- Hinge pin for the top of a door that swings 177°, and air passage to a seal in that door.
- Datum: the door's edge, on the pin's axis.
- Door below: a plastic bore of 8 mm, 21 mm deep, which turns on the pin; an air way goes on from its bottom.
- Fixed plastic block above: starts at +3 mm, with an 8 mm bore 20 mm deep that must hold the pin fast. An air way goes on from there.
- Both bores have a lead-in of 9.1 mm at the mouth.
- Air at 2 bar must not escape at either bore.
- Load: 180 N sideways from the door, acting at -10 mm.
- Splashed with deionised water.
- One per machine, 40 a year.

The door must turn on one end of the pin, and the block must grip the other. I turn it from 316L bar, 43 mm long. The lower part is 7.94 mm, which gives 0.06 mm play in the door. The upper part is 8.08 mm and presses into the block. A smooth fit in plastic slackens with time, and the pin could then turn in the block. So a straight knurl runs from +3 to +11 mm, 8.08 mm over its crests, with 32 grooves 0.3 mm deep for the plastic to creep into. From there to the end the pin stays smooth, as a knurl would score the bore where the O-ring seals.

A 3 mm bore right through carries the air. At the block's face the bending moment is 180 N × 13 mm. The knurl starts there, and the hollow section measures 7.48 mm across the bottoms of its grooves. That gives about 58 MPa, which 316L takes easily.

Each bore gets its own O-ring, 5.5 × 1.5 mm, at -10 and +18 mm. The grooves are 5.6 mm in diameter and 2 mm wide. The ring stands 8.6 mm across and is squeezed by 0.3 mm, a fifth of its cord. The steel left between groove and air bore is 1.3 mm.

Both ends are chamfered so that they enter easily.

CAD program (build123d, mm):

```python
"""Upper hinge pin."""

from build123d import *

HINGE_GAP = 3
PIN_D = 8
PIN_IN = 20
PIN_PLAY = 0.06
PIN_PRESS = 0.08
PIN_KNURL = 8  # length, next to the door
KNURL_GROOVES = (32, 0.3)  # number and depth
PIN_RING_ZS = (-10, 18)  # one seals in the door and one in the block
PIN_GROOVE = (5.6, 2)
AIR_BORE = 3
PX = (1, 0, 0)
NX = (-1, 0, 0)
PY = (0, 1, 0)
NY = (0, -1, 0)
PZ = (0, 0, 1)
CUT = Mode.SUBTRACT


def at(x, y, z=0, way=PZ):
    """A place whose z points along way; on an upright face its y points up."""
    return Location(Plane((x, y, z), x_dir={PX: PY, NX: NY, PY: NX}.get(way, PX), z_dir=way))


def turned(*profile, mode=Mode.ADD):
    """A profile of (diameter, z), revolved about z."""
    with BuildSketch(Plane.XZ) as half:
        Polygon(*[(d / 2, z) for d, z in profile], align=None)
    revolve(half.sketch, Axis.Z, mode=mode)


def ring(outer, inner, z0, z1, mode=Mode.ADD):
    turned((inner, z0), (outer, z0), (outer, z1), (inner, z1), mode=mode)


def drill(places, d, depth):
    with Locations(*places):
        Cylinder(d / 2, depth, align=(Align.CENTER, Align.CENTER, Align.MAX), mode=CUT)


def pin_profile():
    """z = 0 lies on the door's edge: the pin runs in the door below it, and its knurled end is pressed into the block above."""
    count, deep = KNURL_GROOVES
    run, tight, end = PIN_D - PIN_PLAY, PIN_D + PIN_PRESS, HINGE_GAP + PIN_IN
    turned((0, -PIN_IN), (run - 1, -PIN_IN), (run, 1 - PIN_IN), (run, HINGE_GAP), (tight, HINGE_GAP), (tight, end - 1), (tight - 1, end), (0, end))
    with BuildSketch(Plane((0, 0, HINGE_GAP))) as grooves:  # the knurl stops short of the O-ring's bore
        with PolarLocations(tight / 2, count):
            Polygon((deep, 0), (0, deep), (-deep, 0), (0, -deep), align=None)
    extrude(grooves.sketch, PIN_KNURL, dir=PZ, mode=CUT)


with BuildPart() as part:
    pin_profile()
    for z in PIN_RING_ZS:
        ring(PIN_D + 1, PIN_GROOVE[0], z - PIN_GROOVE[1] / 2, z + PIN_GROOVE[1] / 2, CUT)
    drill([at(0, 0, HINGE_GAP + PIN_IN)], AIR_BORE, HINGE_GAP + 2 * PIN_IN)

result = part.part
```
